- The wrap-round part of a cover that keeps hands and dust out of a belt drive on a router's gantry. Two flat side sheets close its sides and hold the screws.
- Datum: the large pulley's axis, at the seat of the base plate; y points to the motor.
- The base plate is 180 wide, 15 thick, and runs from y -104 to 216.
- Pulleys and belt stay under 55 high. Screw heads reach 81, and a 4 mm switch lead crosses above them.
- A 130 square motor stands up through the cover at y 124. It may sit 2 farther out when the belt is tightened.
- The motor's power socket, 23 in diameter, sticks out 80 from the motor's axis. It faces left on one drive and right on the other.
- 120 a year.

Hands must not reach the belt, yet the cover has to lift off over a mounted motor.

I bend one strip of 1.52 DC01, 180 wide like the base plate, round the drive with four bends. Its top is 94 high: the screw heads take 81, and the lead and some play take the rest. At the ends it stands 4.5 and 2.5 clear of the plate. The far corner is bevelled at 45 degrees, and the top slopes down over the large pulley.

The motor opening is 136 square, 3 clear all round, so the 2 mm belt adjustment fits. A cross slot, 164 x 27, lets the power socket through. It is cut on both sides of the motor, so the same band fits the left and the right drive. The plugs must come off before the guard does.

The slot alone would let a finger reach the belt. Once the band is seated, each end of the slot leaves a hole 17 x 27 beside the motor, and the belt runs about 55 from it; ISO 13857 asks for 120 at that width. So a loose plate covers each end: 1.52 sheet, 20 x 60, from 68 to 88 off the middle and centred on y 124. Only the 3 beside the motor stays open. I ask the designer of the side sheets for these plates, two to a band, each with two 4.5 holes 44 apart on its long middle line. Two M4 x 6 button screws hold each plate, in clinch nuts pressed from below into 5.4 holes in the top, 78 off the middle at y 102 and 146. The screws end at a height of 89.5, above the switch lead. The plates come off after the plugs, and go back on once the guard is seated; the drive must not run without them.

Laser cutting makes the openings in the flat. At this volume a press tool would not pay.

CAD program (FreeCAD, mm):

```python
"""Guard band."""

import math

import FreeCAD as App
import Part
from FreeCAD import Vector

COVER = 1.52
SERVO = 130
POWER_SOCKET = 23
BELT_CENTRES = 124
DRIVE_W = 180
CLINCH_HOLE = 5.4
GUARD_LINE = [(222, 1), (222, 76), (204, 94), (-8, 94), (-108, 66), (-108, -16)]


def outline(corners):
    """A face in the YZ plane through corners (point, radius), sharp where the radius is 0."""
    bends = []
    for k, (p, radius) in enumerate(corners):
        if not radius:
            bends.append((p, p, []))
            continue
        back = (corners[k - 1][0] - p).normalize()
        ahead = (corners[(k + 1) % len(corners)][0] - p).normalize()
        half = back.getAngle(ahead) / 2
        setback = radius / math.tan(half)
        start, end = p + back * setback, p + ahead * setback
        middle = p + (back + ahead).normalize() * (radius / math.sin(half) - radius)
        bends.append((start, end, [Part.Arc(start, middle, end).toShape()]))
    edges = []
    for (start, end, arc), following in zip(bends, bends[1:] + bends[:1]):
        edges += arc + [Part.LineSegment(end, following[0]).toShape()]
    return Part.Face(Part.Wire(edges))


def beside(line, gap):
    """The polyline that runs at a gap to the left of another."""
    ways = [(b - a).normalize() for a, b in zip(line, line[1:])]
    lefts = [Vector(0, -w.z, w.y) for w in ways]
    return [p + (a + b) * (gap / (1 + a.dot(b))) for p, a, b in zip(line, lefts[:1] + lefts, lefts + lefts[-1:])]


def folded(line, t):
    """The section of a sheet that lies to the left of a polyline, bent at an inside radius of one thickness."""
    near, far = [(p, 0) for p in line], [(p, 0) for p in beside(line, t)]
    for k in range(1, len(line) - 1):
        turns_left = (line[k] - line[k - 1]).cross(line[k + 1] - line[k]).x > 0
        near[k] = (near[k][0], 2 * t if turns_left else t)
        far[k] = (far[k][0], t if turns_left else 2 * t)
    return near + far[::-1]


section = outline(folded([Vector(0, y, z) for y, z in GUARD_LINE], COVER))
section.translate(Vector(-DRIVE_W / 2, 0, 0))
band = section.extrude(Vector(DRIVE_W, 0, 0))

bottom = GUARD_LINE[2][1] - COVER - 1
depth = COVER + 2


def opening(length, width):
    """A cutter through the top, centred on the servo."""
    return Part.makeBox(length, width, depth, Vector(-length / 2, BELT_CENTRES - width / 2, bottom))


window = opening(SERVO + 6, SERVO + 6)
uprights = [e for e in window.Edges if e.BoundBox.ZLength > depth / 2]
window = window.makeFillet(5, uprights)
slot = opening(SERVO + 34, POWER_SOCKET + 4)  # passes the motor's socket
holes = [  # M4 clinch nuts, for the loose plates over the slot's ends
    Part.makeCylinder(CLINCH_HOLE / 2, depth, Vector(x, BELT_CENTRES + y, bottom))
    for x in (-156 / 2, 156 / 2)
    for y in (-44 / 2, 44 / 2)
]
band = band.cut(window.multiFuse([slot] + holes)).removeSplitter()

result = band
Part.show(result)
```
